The top length of a lift tower's rear left post, 2,030 mm high; 40 a year.

Datum: outer corner, lower end; x along the rear, y along the side, z up. Everything is bolted from outside, except the emergency stop: its screws come from inside, into the threads in its back. The cross beams' bolts take loose nuts behind the beams.
- M12 into frames inside: x = 40 and 90, y = 60 and 110, at z = 32, 96, 1,270, 1,400 and 1,980.
- M12 for two cross beams: x = 40 and 90 at z = 645 and 1,192.
- Side guard, M6 into rails behind: y = 195 at z = 30 and 2,000.
- Emergency stop, M6: x = 65 at z = 905 and 955.

Behind the side face sits a shaft bearing with a flange 137 mm square, centred at y = 221, z = 1,273. It must come out sideways without taking the post down. The rear guard begins at x = 112. The load is up to 2.5 kN down.

The awkward point is the bearing. Its flange begins at y = 152.5, while the guard's screws at y = 195 ask for a side face that reaches further. I keep the face wide and cut a notch in its edge: from y = 146, 160 mm high, with 10 mm corners. The flange passes with 6.5 mm at its edge and 11.5 above and below.

The post is an angle, folded from 4 mm S235, laser-cut and powder-coated. The rear leg is 110 mm, which ends 2 mm before the rear guard. The side leg is 210 mm.

At the notch a row of four M12 holes leaves about 780 mm², so 2.5 kN gives 3.2 MPa. The notch needs no stiffener.

Every thread lies in a neighbour or a loose nut, so plain holes are enough: 13.5 mm for M12, 9 mm for the guard's screws and 6.6 mm for the stop's.

The part in CadQuery (millimetres):

```python
"""Upper post rear left. The rear leg lies along -X, so the brief's x = 40 is -40 here."""

import math
import cadquery as cq

WIDTH, DEPTH, HEIGHT = 1090, 1460, 5500
HALF = WIDTH / 2
JOINT_2 = 3470  # where the upper two modules meet
POST_FRONT, POST_SIDE, POST_T, POST_R = 110, 210, 4, 5
FRONT_COLUMNS, SIDE_COLUMNS = (40, 90), (60, 110)
SPLICE_2 = (JOINT_2 - 120, (24, 88, 152, 216))
HEAD_CORNER = (4715, (25, 155))
TOP_CORNER = (HEIGHT - 100, (50,))
CORNER_LEVELS = (SPLICE_2, HEAD_CORNER, TOP_CORNER)
BEARING_WAY = (64, 160)  # in the rear posts, so that the head bearings and their shaft come out sideways
GUARD_FACE = 50
GUARD_GAP = 5
SIDE_PANEL = 1120
SIDE_PANEL_Y = (DEPTH - SIDE_PANEL) / 2
TALL_H = 2020
PITCH = 19.05
SHAFT_TEETH = 25
SHAFT_R = PITCH / 2 / math.sin(math.pi / SHAFT_TEETH)
LOW_Z, LIFT = 809, 4010  # the chains' level at the entry, and the lift
HIGH_Z = LOW_Z + LIFT
HEAD_SHAFT_Z = HIGH_Z - SHAFT_R
MOTOR_BEAM_Z, HEAD_BEAM_Z = 4115, 4662
DUCT_X = HALF - sum(FRONT_COLUMNS) / 2
STOP_Z = 4400
STOP_SCREWS = 50
CLEAR = {6: 6.6, 8: 9, 12: 13.5}


def both(size, middle=0):
    return middle - size / 2, middle + size / 2


def guard_screws(z, height):
    return z + GUARD_FACE / 2, z + height - GUARD_FACE / 2


def holes(plane, d, points):
    """Cutters for the holes through one leg, from its outer face inward."""
    return cq.Workplane(plane).pushPoints(points).circle(d / 2).extrude(-POST_T)


z0 = JOINT_2
z1 = HEIGHT
length = z1 - z0

rows = [low + row for low, level_rows in CORNER_LEVELS for row in level_rows if z0 < low + row < z1]
beams = (MOTOR_BEAM_Z, HEAD_BEAM_Z)
front = {
    CLEAR[12]: [(-x, z - z0) for z in (*beams, *rows) for x in FRONT_COLUMNS],
    CLEAR[6]: [(-(HALF - DUCT_X), z - z0) for z in both(STOP_SCREWS, STOP_Z)],
}
side = {
    CLEAR[12]: [(y, z - z0) for z in rows for y in SIDE_COLUMNS],
    CLEAR[8]: [(SIDE_PANEL_Y + GUARD_FACE / 2, z - z0) for z in guard_screws(JOINT_2 + GUARD_GAP, TALL_H)],
}

# A folded angle: heel at the origin, one leg along -X, the other along Y
part = (
    cq.Workplane("XY")
    .polyline([
        (0, 0),
        (0, POST_SIDE),
        (-POST_T, POST_SIDE),
        (-POST_T, POST_T),
        (-POST_FRONT, POST_T),
        (-POST_FRONT, 0),
    ])
    .close()
    .extrude(length)
    .edges(cq.selectors.NearestToPointSelector((-POST_T, POST_T, length / 2)))
    .fillet(POST_R)
    .edges(cq.selectors.NearestToPointSelector((0, 0, length / 2)))
    .fillet(POST_R + POST_T)
)

for d, spots in front.items():
    part = part.cut(holes("XZ", d, spots))
for d, spots in side.items():
    part = part.cut(holes("YZ", d, spots))

bearing_way = (
    cq.Workplane("XY")
    .box(POST_T, 2 * BEARING_WAY[0], BEARING_WAY[1])
    .edges("|X")
    .fillet(10)
    .translate((-POST_T / 2, POST_SIDE, HEAD_SHAFT_Z - z0))
)

result = part.cut(bearing_way)
```
